This is the face of a steam iron that slides over the cloth, at up to 200 °C. It covers the underside of an aluminium heating body, 116 mm wide and about 225 mm long, pointed at the nose and rounded at the heel. The body's edge is 2.8 mm thick, with its bottom corner rounded to 1.5 mm, and above that it steps in by 1.5 mm all round. A soft seal inside the edge pushes the two apart, so the part must hold itself on the body as well as being bonded, and must have a metal path to it for earthing.

Steam, 25 g/min at almost no pressure, arrives in a 9 mm wide channel that follows the edge, centred 13.6 mm inside the body's outline. It should come out along both sides, from near the nose to near the heel. Buttons, zips and wet cloth rub the face. The iron is made 300,000 times a year.

Rubbing, wet heat and earthing point to stainless steel 304. At 0.6 mm it adds little weight and little resistance to heat.

The sheet is blanked, drawn to a shallow pan, pierced and polished. Piercing comes after drawing, so the holes stay round. The bottom edge has a 2.1 mm outside radius, 3.5 times the thickness, which draws without tearing and slides over seams.

The rim ends 4 mm above the face. Once the body is bedded in, the last of it is rolled inward as a 2.2 mm lip over the step. With 0.3 mm of play at the side, it overlaps the body's edge by about 1.3 mm. That holds the seal shut and makes the earth contact.

There are 26 steam holes of 3 mm, 13 on each side at 13 mm along the length. They lie on the channel's centreline, 3 mm clear of its walls. Together they open 184 mm², so 0.7 litres of steam a second leaves at about 4 m/s.

The model, in CadQuery:

```python
"""Soleplate."""

import math
import cadquery as cq

SIDES = (1, -1)
SOLE_R, SOLE_HALF, SOLE_WIDEST, SOLE_END, SKIN, SOLE_RIM, SOLE_LIP = 222, 59, 150, 227.5, 0.6, 4, 2.2
END_R = 150
STEAM_LINE = 14.5
STEAM_HOLE = 3
STEAM_X = range(36, 200, 13)


def sole_plate(depth, z, height):
    """The sole's plan, drawn in by depth and extruded up from z."""
    side_r, end_r = SOLE_R - depth, END_R - depth
    nose = SOLE_WIDEST - math.sqrt(side_r**2 - (SOLE_R - SOLE_HALF) ** 2)

    # the corner where the side arc meets the end arc
    end_x = SOLE_END - END_R
    dx, dy = SOLE_WIDEST - end_x, SOLE_HALF - SOLE_R
    d = math.hypot(dx, dy)
    a = (end_r**2 - side_r**2 + d**2) / (2 * d)
    h = math.sqrt(end_r**2 - a**2)
    x = end_x + (a * dx - h * dy) / d
    y = (a * dy + h * dx) / d

    return (
        cq.Workplane("XY", origin=(0, 0, z))
        .moveTo(nose, 0)
        .threePointArc((SOLE_WIDEST, depth - SOLE_HALF), (x, -y))
        .threePointArc((SOLE_END - depth, 0), (x, y))
        .threePointArc((SOLE_WIDEST, SOLE_HALF - depth), (nose, 0))
        .close()
        .extrude(height)
        .edges("|Z").edges(">X").fillet(28 - depth)
        .edges("|Z").edges("<X").fillet(max(4 - depth, 2.5))
    )


def along_sole(xs, depth):
    return [(x, s * (math.sqrt((SOLE_R - depth) ** 2 - (x - SOLE_WIDEST) ** 2) - SOLE_R + SOLE_HALF)) for x in xs for s in SIDES]


def sole_pan(depth, top):
    return sole_plate(depth, depth, top - depth).faces("<Z").edges().fillet(2.1 - depth)


STEAM_HOLES = along_sole(STEAM_X, STEAM_LINE)

steam_holes = cq.Workplane("XY").pushPoints(STEAM_HOLES).circle(STEAM_HOLE / 2).extrude(SOLE_RIM)

# the rim, rolled over the casting: it holds the seal shut and earths the sole
sole = (
    sole_pan(0, SOLE_RIM)
    .cut(sole_pan(SKIN, SOLE_RIM - SKIN))
    .cut(sole_plate(SOLE_LIP, SOLE_RIM - 2 * SKIN, 3 * SKIN))
    .cut(steam_holes)
)
rim_edges = sole.faces(">Z").val().outerWire().Edges()

result = sole.newObject(rim_edges).fillet(SKIN)
```
